The vacuum lifter's housing is an eight-sided tray closed by a flat sheet cover, 1.9 mm thick. The cover needs something to screw into near the tray's rim, at eight places: two on each of four sides, 170 mm apart.

Measured from the rim's inner face, the cover's 6.6 mm holes are 11 mm in. The cover lies on the rim's front edge, so the seat for it has to be level with that edge. The screws are M6 x 8 button heads. The rim is 3 mm mild steel.

The load is only the cover's weight and the odd knock, but the cover comes off for every service of the pump and valves, so the threads must last. 480 a year.

A small tapped tab welded inside the rim gives a proper thread where the 3 mm sheet can't.

The thickness follows from the screw: M6 x 8 less the 1.9 mm cover leaves 6.1 mm, and 6.35 mm plate uses all of it without the screw standing out behind. That is a full diameter of thread, enough for repeated service.

The tab is 22 x 24 mm with the hole in its middle, so its straight edge meets the rim when the hole is 11 mm in. That edge is 24 mm long for the weld. The two inner corners have an 8 mm radius, which keeps them kind to hands and tubes inside the tray.

S235 matches the rim. The tabs are laser cut and tapped M6.

The model, in FreeCAD:

```python
"""Cover tab. The origin is the hole's centre, halfway through the plate. The rim's inner face is at x = 11, and the cover lies on the upper face, z = 3.175."""

import FreeCAD as App
import Part
from FreeCAD import Vector

T6 = 6.35

sheet = Part.makeBox(22, 24, T6, Vector(-11, -12, -T6 / 2))
corners = [e for e in sheet.Edges if e.CenterOfMass.x < -10.99 and abs(e.CenterOfMass.z) < 0.01]
sheet = sheet.makeFillet(8, corners)

hole = Part.makeCylinder(6 / 2, T6 + 2, Vector(0, 0, -T6 / 2 - 1))

result = sheet.cut(hole)
Part.show(result)
```
